The first joint of a robot arm turns on this hollow rope pulley. Along its axis, from the face of the motor deck, 70 × 90 × 10 mm ball bearings sit at −10 to 0 and at 80 to 90. The arm's platform starts at 94, with a 70 mm recess 3 mm deep and six M6 threads on a 40 mm circle; the screws go in from the deck side. An idler stands 82.2 mm off the axis. Its 24 mm pitch step, at 1 to 30, drives the pulley by two doubled 1.6 mm ropes that pull opposite ways and must be tensioned here; its 100 mm pitch step, with 1.2 mm rope, turns at 31 to 73. Three 8 mm leads pass through the middle. Peak torque is 75 Nm, with 185 Nm of bending at the outer bearing. Doubled rope breaks at 4.2 kN. Four a year.

I turn it in one piece from 7075, so both journals and the rope track run true, and hard anodise it against rope wear.

The track has a pitch diameter of 136 mm. That is about the limit: the ropes on pulley and idler pass with 0.6 mm between them. Peak pull is 75 / 0.068 = 1.1 kN, a factor of 3.8.

Beside the idler's large step the body narrows to 60 mm, which clears that rope by about 1.6 mm. With a 51 mm bore the wall there is 4.5 mm, and bending gives roughly 16 MPa. The bore lets the M6 heads pass on their 40 mm circle. They clamp a 12 mm end web, which has a 30 mm hole for the leads.

Two notches in the rim take hollow M6 screws, one per rope and facing opposite ways. Eight 18 mm holes lighten the track, set clear of the notches.

The model, in build123d:

```python
"""Base pulley."""

import math
from collections import namedtuple
from build123d import *

LEAD_IN = 0.5
CLEARANCE = {2: 2.4, 2.5: 2.9, 3: 3.4, 4: 4.5, 5: 5.5, 6: 6.6, 8: 9, 10: 11}
BEARINGS = {"MR63": (3, 6, 2.5), "F3-8M": (3, 8, 3.5), "F4-9M": (4, 9, 4), "686": (6, 13, 5), "688": (8, 16, 5), "6800": (10, 19, 5), "6901": (12, 24, 6), "6805": (25, 37, 7),
            "6806": (30, 42, 7), "6808": (40, 52, 7), "6810": (50, 65, 7), "6812": (60, 78, 10), "6814": (70, 90, 10), "6820": (100, 125, 13)}
Z = Vector(0, 0, 1)
FINE_ROPE = 1
FAST_ROPE = 1.2
SLOW_ROPE = 1.6
DIFF_ROPE = 2.4
BALL = {FINE_ROPE: 2, FAST_ROPE: 2.6, SLOW_ROPE: 3.4, DIFF_ROPE: 4.5}  # pockets for the balls that are swaged on their ends
Adjuster = namedtuple("Adjuster", "m sunk notch cutter thread proud bore ball head key")
LARGE_ADJUSTER = Adjuster(m=6, sunk=7, notch=8, cutter=6, thread=13, proud=3, bore=3.3, ball=BALL[DIFF_ROPE], head=8.5, key=5)
BASE_PULLEY = 136
IDLER_STACK = 80
SLOW_TRACK = (1, 30)
FAST_TRACK = (31, 73)
ADJUSTER_LANES = (6, 25)
PLATE_T = 12
PLATFORM_TOP = -144
PLATFORM_UNDER = PLATFORM_TOP - PLATE_T
RING_UNDER = PLATFORM_UNDER - 2 - PLATE_T
DECK_TOP = RING_UNDER - IDLER_STACK
BASE_HUB_SCREWS, BASE_HUB_PILOT, BASE_WAIST, BASE_BORE, LEAD_BORE = 40, 3, 60, 51, 30


def polar(radius, angle, z=0):
    return Vector(radius * math.cos(math.radians(angle)), radius * math.sin(math.radians(angle)), z)


def circle_of(count, d, z=0, start=0):
    return [polar(d / 2, start + 360 * k / count, z) for k in range(count)]


SHARP = "only deburred"


def broken(steps, edge=LEAD_IN):
    """The outline (diameter, z) of a turned piece, as (radius, z) with its square outside corners chamfered, but for those that are marked SHARP."""
    points = [Vector(d / 2, z) for d, z, *_ in steps]
    sense = math.copysign(1, sum(a.cross(b).Z for a, b in zip(points, points[1:] + points[:1])))
    out = []
    for step, before, here, after in zip(steps, points[-1:] + points, points, points[1:] + points[:1]):
        a, b = before - here, after - here
        size = math.floor(10 * min(edge, a.length / 4, b.length / 4) + 1e-6) / 10
        square = abs(a.dot(b)) < 1e-6 and b.cross(a).Z * sense > 0 and here.X > 0 and SHARP not in step
        out += [here + a.normalized() * size, here + b.normalized() * size] if square and size else [here]
    return [(round(p.X, 4), round(p.Y, 4)) for p in out]


def section(steps, edge=LEAD_IN):
    """The half section of a turned piece, to revolve about z."""
    return Face(Wire.make_polygon([(r, 0, z) for r, z in broken(steps, edge)]))


def outline(corners, plane=Plane.XY):
    """A flat outline through corners (x, y) or (x, y, radius)."""
    face = Face(Wire.make_polygon([c[:2] for c in corners]))
    for x, y, radius in [c for c in corners if len(c) == 3]:
        face = face.fillet_2d(radius, [min(face.vertices(), key=lambda v: math.hypot(v.X - x, v.Y - y))])
    return plane * (face if face.normal_at().Z > 0 else -face)


def cut(spots, way, steps):
    """Takes a turned shape (diameter, depth) out of the piece at each spot, going in along way."""
    tool = Solid.revolve(section(steps, 0), 360, Axis.Z)
    add([Plane(spot, z_dir=way) * tool for spot in spots], mode=Mode.SUBTRACT)


def through(spots, way, d, depth):
    cut(spots, way, [(0, 0), (d, 0), (d, depth), (0, depth)])


def abutment(size, ring):
    """The diameter of a shoulder that touches only a bearing's inner (0) or outer (1) ring."""
    bore, outside, _ = BEARINGS[size]
    return round(2 * (bore + (outside - bore) * (0.28, 0.76)[ring])) / 2


def adjuster_seat(d, z, angle, hand, size):
    """The end of an adjuster's notch: x points out of the rim, and z along the chord toward the screw's head."""
    return Plane(polar(d / 2 - size.sunk, angle, z), x_dir=polar(1, angle), z_dir=polar(hand, angle + 90))


def adjuster_notches(d, z, angle, hand, size):
    """The floors of the notches for the screw's head and for the rope; the bridge between them is as long as the screw's thread."""
    at, half, corner = adjuster_seat(d, z, angle, hand, size), size.notch / 2, size.cutter / 2 + 0.1
    floor = Plane(at.origin - at.x_dir * half, x_dir=at.z_dir, z_dir=at.x_dir)
    return [outline([(start, -half, corner), (end, -half), (end, half), (start, half, corner)], floor) for start, end in ((0, d / 2), (-size.thread, -d / 2))]


def adjusters(seats):
    """The doubled rope leaves the rim along a chord, and the stop sleeve on its bight sits on a hollow screw; backing the screw out tightens both ropes of the pair."""
    for *where, size in seats:
        at = adjuster_seat(*where, size)
        extrude(adjuster_notches(*where, size), size.sunk + size.notch, dir=at.x_dir, mode=Mode.SUBTRACT)
        through([at.origin + at.z_dir * size.cutter / 2], -at.z_dir, size.m, size.thread + size.cutter)  # tapped


def drum_adjusters(pitch, plate, angle):
    """One for each of the two slow ropes, which wind opposite ways."""
    return [(pitch - SLOW_ROPE, plate + z, angle, hand, LARGE_ADJUSTER) for z, hand in zip(ADJUSTER_LANES, (1, -1))]


BASE_HUB_TOP = PLATFORM_UNDER + BASE_HUB_PILOT - DECK_TOP
BASE_PULLEY_STEPS = [(BASE_BORE, -10), (70, -10), (70, 0), (abutment("6814", 0), 0), (abutment("6814", 0), SLOW_TRACK[0]), (BASE_PULLEY - SLOW_ROPE, SLOW_TRACK[0]), (BASE_PULLEY - SLOW_ROPE, SLOW_TRACK[1]),
                     (BASE_WAIST, SLOW_TRACK[1]), (BASE_WAIST, FAST_TRACK[1] + 1), (abutment("6814", 0), FAST_TRACK[1] + 1), (abutment("6814", 0), IDLER_STACK), (70, IDLER_STACK), (70, BASE_HUB_TOP),
                     (LEAD_BORE, BASE_HUB_TOP), (LEAD_BORE, BASE_HUB_TOP - 12), (BASE_BORE, BASE_HUB_TOP - 12)]
BASE_ADJUSTERS = drum_adjusters(BASE_PULLEY, 0, 0)

with BuildPart() as part:
    revolve(section(BASE_PULLEY_STEPS), Axis.Z)
    through(circle_of(6, BASE_HUB_SCREWS, BASE_HUB_TOP), -Z, CLEARANCE[6], 12)
    through(circle_of(8, 96, SLOW_TRACK[0], 22.5), Z, 18, SLOW_TRACK[1] - SLOW_TRACK[0])
    adjusters(BASE_ADJUSTERS)

result = part.part
```
